Leads from a robot's upper body must unplug when that body is lifted off. Three panel sockets need a fixed place behind the rear service door.

Measure from the underside of a steel deck, midway between two M4 nuts in it that are 60 mm apart:
- The deck's rear edge is 23 mm behind the nuts, and the leads come down behind it.
- The body's wall is 150 mm behind the nuts. The door in it is 132 mm wide and reaches from 14 to 104 mm below the deck.
- Sockets: M16 × 1.5 thread, 20 mm flange, 15 mm deep behind it, held by nuts 19 mm across flats.
- A plug with its bend needs about 80 mm.
- Plugging in pushes with up to 50 N.

We build 200 a year.

Plugs should go in straight from the door, so the sockets face the rear on a plate that hangs from the deck. One bend in 2 mm steel sheet makes it. It is laser-cut and powder-coated.

The plate's face is 50 mm behind the nuts. That puts it 27 mm clear of the deck's edge and leaves 100 mm to the wall for a plug and its bend. The sockets sit 35 mm below the deck, in the upper part of the door opening.

The three 16.2 mm holes are 30 mm apart. A 19 mm nut is about 22 mm over its corners, so 8 mm stays between neighbours. The plate is 100 mm wide and hangs down 55 mm.

A 50 N push at 35 mm is 1.75 N m at the bend, or 26 MPa over the full width. Two 4.5 mm holes take the M4 screws from below, and the free corners have a 4 mm radius.

The model, in FreeCAD:

```python
"""Socket bracket. The rear is toward +y; the point midway between the nuts, on the deck's underside, is at (0, 40, 360)."""

import math
import FreeCAD as App
import Part
from FreeCAD import Vector

THIN = 2
TOP_DECK_Z = 360
SOCKET_BRACKET, SOCKET_SCREW_Y = (100, 90, 305), 40  # width, face and lower edge; the upper body's leads plug in here, behind the service door
SOCKETS, SOCKET_Z, SOCKET_HOLE = {"signals": 0, "camera": 30, "screen": -30}, 325, 16.2  # for M16 x 1.5 panel sockets
CLEARANCE = {3: 3.4, 4: 4.5, 5: 5.5, 6: 6.6, 8: 9}


def folded(thickness, x, front, rear, bottom, top):
    """The section of sheet at this x, bent at an inside radius of one thickness."""
    def point(y, z):
        return Vector(x, y, z)

    inside, outside = thickness, 2 * thickness
    y, z = rear - outside, top - outside  # centre of the bend
    k = math.sqrt(0.5)
    return Part.Face(Part.Wire([
        Part.makeLine(point(front, top), point(y, top)),
        Part.Arc(point(y, top), point(y + outside * k, z + outside * k), point(rear, z)).toShape(),
        Part.makeLine(point(rear, z), point(rear, bottom)),
        Part.makeLine(point(rear, bottom), point(rear - thickness, bottom)),
        Part.makeLine(point(rear - thickness, bottom), point(rear - thickness, z)),
        Part.Arc(point(rear - thickness, z), point(y + inside * k, z + inside * k), point(y, top - thickness)).toShape(),
        Part.makeLine(point(y, top - thickness), point(front, top - thickness)),
        Part.makeLine(point(front, top - thickness), point(front, top)),
    ]))


SIDES = (1, -1)
SOCKET_SCREWS = [(side * SOCKETS["camera"], SOCKET_SCREW_Y) for side in SIDES]

width, face, bottom = SOCKET_BRACKET
section = folded(THIN, -width / 2, SOCKET_SCREW_Y - 10, face, bottom, TOP_DECK_Z)
bracket = section.extrude(Vector(width, 0, 0))

# the sheet's four free corners: the only edges as long as the sheet is thick
corners = [e for e in bracket.Edges if abs(e.Length - THIN) < 1e-6]
bracket = bracket.makeFillet(4, corners)

holes = [Part.makeCylinder(SOCKET_HOLE / 2, 3 * THIN, Vector(x, face - 2 * THIN, SOCKET_Z), Vector(0, 1, 0))
         for x in SOCKETS.values()]
holes += [Part.makeCylinder(CLEARANCE[4] / 2, 3 * THIN, Vector(x, y, TOP_DECK_Z - 2 * THIN))
          for x, y in SOCKET_SCREWS]

result = bracket.cut(holes)
Part.show(result)
```
